We need the plain end of a machine bed that carries a sliding tailstock. It ties the bed's two side channels together and closes the end. Sizes are from the bed's centreline and the floor.

- Channels: 200 mm high, from 90 to 290 mm, and 445 to 525 mm out on each side.
- A 6 mm wall of the last deck cover stands against the inner face. It has M6 threads at ±400 mm, 334 mm up.
- A 10 mm end plate goes on the outside, held by two M12 bolts at ±160 mm, 320 mm up.
- The deck cover's top is at 353 mm. Stay below it.

Loads are small: the drag of the covers, say 500 N, and knocks from trucks. Expect spatter and grinding dust. We build 20 a year.

Two channels want a tie that also closes the end, so one flat plate does both. An open frame of bars would need more welds and would still need a cover.

It is S235, cut from 20 mm plate and welded to the channels. It spans their full 1,050 mm width and runs from their underside at 90 mm up to 350 mm, just under the cover's top. That height leaves room above the channels for both rows of screws.

The thickness comes from the M12 bolts. Tapped straight through, 20 mm gives 1.7 diameters of thread, so no nuts are needed behind the plate where the covers sit. The M6 screws pass through 6.6 mm clearance holes into the cover's wall. The corners are rounded 6 mm, as people walk past them.

The part in build123d (millimetres):

```python
"""Bed end."""

from functools import cache
from build123d import *

def grid_of(us, vs):
    return [(u, v) for u in us for v in vs]


def both(size, middle=0):
    return (middle - size, middle + size)


CLEAR = {3: 3.4, 4: 4.5, 5: 5.5, 6: 6.6, 8: 9, 10: 11, 12: 13.5, 16: 17.5, 20: 22, 24: 26}
BED_Z0 = 90
BED_HALF = 525
END_T, END_TOP = 20, 350
STOP_PLATE_SCREWS = grid_of(both(160), [320])
END_COVER_SCREWS = grid_of(both(400), [334])
SOCKET_SCREWS, SOCKET_WINDOW = grid_of(both(65), both(17.5)), (112, 35)  # size 24 B heavy-duty connector
HIGH = (Align.CENTER, Align.CENTER, Align.MAX)
CUT = Mode.SUBTRACT


def seats(way, level, points=((0, 0),), frame=Location()):
    """Places on a face that looks along way ("+X" to "-Z") at that level; points give the other two coordinates."""
    k = "XYZ".index(way[1])
    normal = [(-1 if way[0] == "-" else 1) * (i == k) for i in range(3)]
    return [frame * Location(Plane((*p[:k], level, *p[k:]), (0, 1, 0) if k == 0 else (1, 0, 0), normal)) for p in points]


def lifted(places, height):
    return [place * Pos(0, 0, height) for place in places]


def drill(places, d, depth, above=0):
    with Locations(*lifted(places, above)):
        Cylinder(d / 2, depth + above, align=HIGH, mode=CUT)


def window(places, width, height, radius, depth, above=0):
    for place in lifted(places, above):
        with BuildSketch(Plane(place)) as opening:
            RectangleRounded(width, height, radius)
        extrude(opening.sketch, amount=-depth - above, mode=CUT)


def outline(points, radius=0):
    """A sketch of a polygon, with its corners rounded to one radius or to a radius each."""
    with BuildSketch() as sketch:
        with BuildLine():
            Polyline(*points, close=True)
        make_face()
        for point, r in zip(points, radius if isinstance(radius, (list, tuple)) else [radius] * len(points)):
            if r:
                fillet(sketch.vertices().sort_by_distance((*point, 0))[0], r)
    return sketch.sketch


def slab(axis, span, points, radius=0, mode=Mode.ADD):
    """A polygon in the other two coordinates, extruded along the axis over span."""
    plane = {"X": Plane.YZ.offset(span[0]), "Y": Plane.XZ.offset(-span[0]), "Z": Plane.XY.offset(span[0])}[axis]
    extrude(plane * outline(points, radius), amount=span[1] - span[0], dir=[k == axis for k in "XYZ"], mode=mode)


def box_of(us, vs):
    return [(us[0], vs[0]), (us[1], vs[0]), (us[1], vs[1]), (us[0], vs[1])]


@cache
def make_bed_end(sockets):
    with BuildPart() as part:
        slab("X", (0, END_T), box_of(both(BED_HALF), (BED_Z0, END_TOP)), 6)
        if sockets:
            socket_holes([BED_SOCKET], END_T)
        else:
            drill(seats("+X", END_T, STOP_PLATE_SCREWS), 12, END_T)
            drill(seats("+X", END_T, END_COVER_SCREWS), CLEAR[6], END_T)
    return part.part


BED_SOCKET = seats("+X", END_T, [(370, 255)])[0]


def socket_holes(places, depth):
    window(places, *SOCKET_WINDOW, 4, depth)
    drill([place * Pos(*p) for place in places for p in SOCKET_SCREWS], 4, depth)


result = make_bed_end(False)
```
